- A walking robot of 69 kg needs a grippy, quiet tread under each metal foot plate.
- Datum: the plate's underside, below the ankle axis; toe toward −y.
- Plate outline, half width at y: 47 at −165, 50 at −62, 35 at −12, 46 at 30, 44 at 97. Corner radii are 48.3, 140, 77.1, 100 and 34.5.
- It is bonded to that face, which is flat but for five open pockets, 12 mm deep: x ±30, y −150 to −117; x 9 to 38 on both sides, y −112 to −86; x ±32, y −70 to −44; x ±28, y 54 to 78. It may add up to 8 mm of height.
- Screws in 8 mm counterbores at (±9, −4), (±9, 42) and (0, −34), and in 6 mm ones at (±22, −78) and (0, −108), must stay within reach of a key after bonding.
- Load: 680 N on one foot, on smooth indoor floors.
- Quantity: 80 a year.

Natural rubber grips smooth floors and damps each step. At 80 a year a mould isn't worth its cost, so the sole is cut by laser from 6 mm sheet. Everything in it must then be a straight cut through the full thickness.

It follows the plate's outline, so its rim is supported all round. About 20,000 mm² lies on the floor, and the plate backs some 14,000 mm² of that between its pockets. Even if this part carries all 680 N, it is pressed at only 0.05 MPa, and the sheet hardly flattens.

Eight 12 mm holes lie under the screws. They leave 2 mm round the larger counterbores, so a slightly misplaced sole still lets the key in. Ten slots, 6 mm wide, run in from the sides, and two more from the toe.

The part in CadQuery (millimetres):

```python
"""Sole. The floor is z = 0; the plate's underside, the brief's datum, lies at z = 6."""

import math
import cadquery as cq


def outline(points):
    """A closed outline of (u, v, radius) with rounded corners. Where the edges are too short for a radius, it comes out smaller."""
    corners = [cq.Vector(u, v) for u, v, _ in points]
    wp = cq.Workplane("XY")
    for k, p in enumerate(corners):
        radius = points[k][2]
        back, on = corners[k - 1] - p, corners[(k + 1) % len(corners)] - p
        a, b = back.normalized(), on.normalized()
        half = math.acos(a.dot(b)) / 2
        reach = min(radius / math.tan(half), 0.499 * back.Length, 0.499 * on.Length)
        radius = reach * math.tan(half)
        start, end = p + a * reach, p + b * reach
        middle = p + (a + b).normalized() * (radius / math.sin(half) - radius)
        wp = wp.lineTo(start.x, start.y) if k else wp.moveTo(start.x, start.y)
        wp = wp.threePointArc((middle.x, middle.y), (end.x, end.y))
    return wp.close()


def both_sides(half):
    """The points of a symmetric outline from those with u >= 0."""
    return [*half, *((-p[0], *p[1:]) for p in reversed(half) if p[0])]


FOOT_SCREWS = [(x, y) for x in (-9, 9) for y in (-4, 42)] + [(0, -34)]
CAP_SCREWS = [(-22, -78), (22, -78), (0, -108)]
SOLE = both_sides([(47, -165, 50), (50, -62, 140), (35, -12, 110), (46, 30, 100), (44, 97, 40)])
TREAD = 6

side_grooves = (
    cq.Workplane("XY")
    .pushPoints([(x, y) for x in (-50, 50) for y in (-138, -104, -70, 14, 48)])
    .rect(40, 6)
    .extrude(TREAD)
    .edges("|Z")
    .fillet(2)
)
end_grooves = (
    cq.Workplane("XY")
    .pushPoints([(-12, -175), (12, -175)])
    .rect(6, 50)
    .extrude(TREAD)
    .edges("|Z")
    .fillet(2)
)

sole = (
    outline(SOLE)
    .extrude(TREAD)
    .cut(side_grooves)
    .cut(end_grooves)
    .faces(">Z")
    .workplane(origin=(0, 0, TREAD))
    .pushPoints(FOOT_SCREWS + CAP_SCREWS)
    .hole(12)  # the foot's screws stay within reach
)

result = sole
```
